- Needed: 20,000 a year of a part that holds a strip brush behind the top border of a steel rack panel, for life.
- Datum: middle of the brush channel's back, which faces up; bristles hang down.
- Brush channel: 410 mm long, 3.8 mm wide, 4.1 mm high. Its sides turn in by 22° from 2.2 mm below the datum. Outer corner radius 1.06 mm.
- Panel: DC01, 1.5 mm, with a flat back beside the channel. The flat runs from 5.6 mm below the datum, where the cable window starts, to 3.1 mm above. A flange lies 4.1 mm above. Nothing may hang into the window or show on the panel's face.
- Room: 450 mm long, 15 mm deep behind the panel.
- Load: 10 N at the bristle tips, 26 mm below the datum, to front or rear. Cables dragged sideways also push the brush along.
- The panel is powder coated and oven cured. The nylon bristles must stay out of the oven.
- Dry indoor air.

Because the brush goes in after the oven, this part has to be fixed first and closed later. It is a DC01 strip, 0.8 mm thick, made in a progressive die with its jaws open. It is spot welded to the panel, coated with it, and pressed shut on the brush.

Seven weld pads, 12 x 8 mm, alternate with six 51 mm jaws. The pads fit the 8.7 mm flat, and the strip's lower edge stays 0.3 mm above the window. A 1.5 mm relief beside each jaw runs 0.5 mm past the bend, so the pads stay flat.

Each jaw follows the channel over its back, down its rear side and in by 22°, to a 3.1 mm mouth. With 10 N at the tips, one jaw sees 10 x 26.4 / 51 = 5.2 N·mm per mm; it yields near 15. The 4 mm necks beside the pads need testing.

A 6 mm jaw past each end, shut 25° further, blocks creep.

CAD program (CadQuery, mm):

```python
"""Retainer. Closed on the brush; as stamped, its jaws and stops stand open."""

from math import copysign, cos, radians, sin, tan
import cadquery as cq

CHANNEL_W = 3.8
CHANNEL_T = 0.56
CHANNEL_R = 0.5
CRIMP_AT, CRIMP_ANGLE = 2.2, 22  # from the channel's back to where its lips turn in
RETAINER_L, RETAINER_T, RETAINER_R = 423, 0.8, 0.8
RETAINER_DROP = 5.3  # from the channel's back to the strip's lower edge, which stays above the window
PADS, PAD_PITCH, PAD_L, PAD_H = 7, 66, 12, 8  # each takes a nugget of 4, from an electrode of 10
RELIEF_W, RELIEF_PAST = 1.5, 0.5  # width of a relief, and how far it runs past its bend
LIP_L = 1.6  # lies on the channel's own lip, and ends with it
STOP_SHUT = 25  # degrees by which a short jaw past each end of the brush is closed further
WALL_L = CRIMP_AT + (CHANNEL_R + CHANNEL_T - RETAINER_R) * tan(radians(CRIMP_ANGLE) / 2) - RETAINER_R
JAW_FLATS = (RETAINER_DROP - RETAINER_R, CHANNEL_W - 2 * RETAINER_R, WALL_L, LIP_L)  # base, roof, wall, lip
PAD_XS = [(i - (PADS - 1) / 2) * PAD_PITCH for i in range(PADS)]
JAW_XS, JAW_L = [x + PAD_PITCH / 2 for x in PAD_XS[:-1]], PAD_PITCH - PAD_L - 2 * RELIEF_W
STOP_X = PAD_XS[-1] + PAD_L / 2 + RELIEF_W


def bent_section(start, heading, flats, angles, thickness, radius):
    """The section of a bent strip, from where its middle line starts, its flats, the bends between them and their inside radius."""
    x, y = start
    left, right = [], []
    for angle, length in zip((0, *angles), flats):
        r = copysign(radius + thickness / 2, angle)
        before, after = radians(heading), radians(heading + angle)
        x += r * (sin(after) - sin(before))
        y += r * (cos(before) - cos(after))
        heading += angle
        dx, dy = cos(after), sin(after)
        for along in (0, length):
            px, py = x + along * dx, y + along * dy
            left.append((px - dy * thickness / 2, py + dx * thickness / 2))
            right.append((px + dy * thickness / 2, py - dx * thickness / 2))
        x, y = x + length * dx, y + length * dy

    section = cq.Workplane("YZ").moveTo(*right[0])
    for side in (left, right[::-1]):
        section = section.lineTo(*side[0]).lineTo(*side[1])
        for bend_end, flat_end in zip(side[2::2], side[3::2]):
            section = section.tangentArcPoint(bend_end, relative=False).lineTo(*flat_end)
    return section.close()


def jaw_section(shut):
    """Base, roof, wall and lip, with the wall turned in by so many degrees."""
    start = (-(CHANNEL_W + RETAINER_T) / 2, -RETAINER_DROP)
    return bent_section(start, 90, JAW_FLATS, (-90, -90 - shut, -CRIMP_ANGLE), RETAINER_T, RETAINER_R)


jaws = 0
stops = STOP_SHUT

base = JAW_FLATS[0]

# base, pads and reliefs
side = cq.Workplane("XZ", origin=(0, -CHANNEL_W / 2, -RETAINER_DROP))
pads = (
    side.pushPoints([(x, PAD_H / 2) for x in PAD_XS])
    .rect(PAD_L, PAD_H)
    .extrude(RETAINER_T)
    .edges("|Y")
    .fillet(RETAINER_T / 2)
)
reliefs = (
    side.pushPoints(
        [(x + s * (PAD_L + RELIEF_W) / 2, base - RELIEF_PAST + PAD_H / 2) for x in PAD_XS for s in (-1, 1)]
    )
    .slot2D(PAD_H, RELIEF_W, 90)
    .extrude(RETAINER_T)
)
retainer = side.center(0, base / 2).rect(RETAINER_L, base).extrude(RETAINER_T).union(pads).cut(reliefs)

# jaws
jaw = jaw_section(jaws).extrude(JAW_L / 2, both=True)
for x in JAW_XS:
    retainer = retainer.union(jaw.translate((x, 0, 0)))

# a stop at each end
stop = jaw_section(stops).extrude(RETAINER_L / 2 - STOP_X)
for x in (STOP_X, -RETAINER_L / 2):
    retainer = retainer.union(stop.translate((x, 0, 0)))

result = retainer
```
